Two air channels run side by side in a rotary table's end cover under one flat plate. One holds 0.6 MPa while the other exhausts, and they swap at every swing. Please design what keeps them apart. From a point 0.2 mm below the middle of the cover's base edge, x across and y up, the channels' centrelines go (23, 30), (21.5, 22), (-11, 22) and (-23, 30), (-19.5, 12), (15, 12), with corners of radius 5. Round each runs a groove 1.9 mm wide at its mouth and 1.6 deep, centred 3.35 mm from the channel's centreline. It is die-cast, with 3.5° of draft on each wall and radii of 0.5 at the floor. A 3 mm wide slot of the same depth joins the two grooves at x = 0. The plate is screwed down flat over them. The assembler presses the seal in by hand, with the cover in any position. 20,000 a year, in dry air with some grease.

Pressure comes from either side in turn, so each channel gets its own closed loop. Two loose loops of different shape would be fiddly to sort and place by hand. A 1 mm tie through the slot makes them one moulding that goes in with one press.

The bead is oval, 2 mm high and 1.3 wide. The plate squeezes it to 1.6 mm, which is 20%, and the narrow section leaves room in the groove for the rubber to spread. Nibs 2 mm across, about every 12 mm, grip the groove's walls and hold the seal in place until the plate is on. At 1 mm high they stay clear of the plate.

The tie is thinner than the slot in both directions, so it never carries squeeze. Nitrile, compression moulded, suits greasy air and makes this shape in a plain two-part mould.

The part in build123d (millimetres):

```python
"""Channel seal."""

from build123d import *

BORE_Y = 15
PORT_Y, PORT_Z = 23, 30
BEAD_W = 1.3
BEAD_H = 2
GROOVE_W, GROOVE_WALL = 1.9, 1  # each bead lies between two walls and fills 80% of its groove
NIB_D, NIB_H, NIB_STEP = 2, 1, 12  # nibs grip both walls by 0.1, so that a gasket stays in a cover that is carried on edge
TIE_D = 1
CHANNEL_W, CHANNEL_R = 2.8, 5
CHANNEL_LAND_W = CHANNEL_W + 2 * GROOVE_WALL
CHANNELS = [[(PORT_Y, PORT_Z), (21.5, 22), (-11, 22)],
            [(-PORT_Y, PORT_Z), (-19.5, 12), (BORE_Y, 12)]]  # each passage to the opposite bore


def channel_outline(width, link=0.0):
    """Both crossover channels, drawn to this width; a link would join the outlines by a bar, but the seal's tie is the cylinder at the end."""
    with BuildSketch(mode=Mode.PRIVATE) as outline:
        for way in CHANNELS:
            with BuildLine():
                FilletPolyline(*way, radius=CHANNEL_R)
                offset(amount=width / 2)
            make_face()
        if link:
            upper, lower = (way[-1][1] for way in CHANNELS)
            with Locations((0, (upper + lower) / 2)):
                Rectangle(link, upper - lower)
    return outline.sketch


def along(path):
    """Evenly spaced places for nibs."""
    count = round(path.length / NIB_STEP)
    return [path @ ((k + 0.5) / count) for k in range(count)]


def cord(path):
    with BuildPart(mode=Mode.PRIVATE) as loop:
        with BuildSketch(Plane(path @ 0, x_dir=(0, 0, 1), z_dir=path % 0)) as section:
            SlotOverall(BEAD_H, BEAD_W)
        sweep(section.sketch, path)
        with Locations(*along(path)):
            Cylinder(NIB_D / 2, NIB_H)
    return loop.part


upper, lower = (way[-1][1] for way in CHANNELS)
loop_w = CHANNEL_LAND_W + GROOVE_W
with BuildPart() as seal:
    for loop in channel_outline(loop_w).wires():
        add(cord(loop))
    with Locations((0, (upper + lower) / 2)):
        Cylinder(TIE_D / 2, upper - lower - loop_w, rotation=(90, 0, 0))

result = seal.part
```
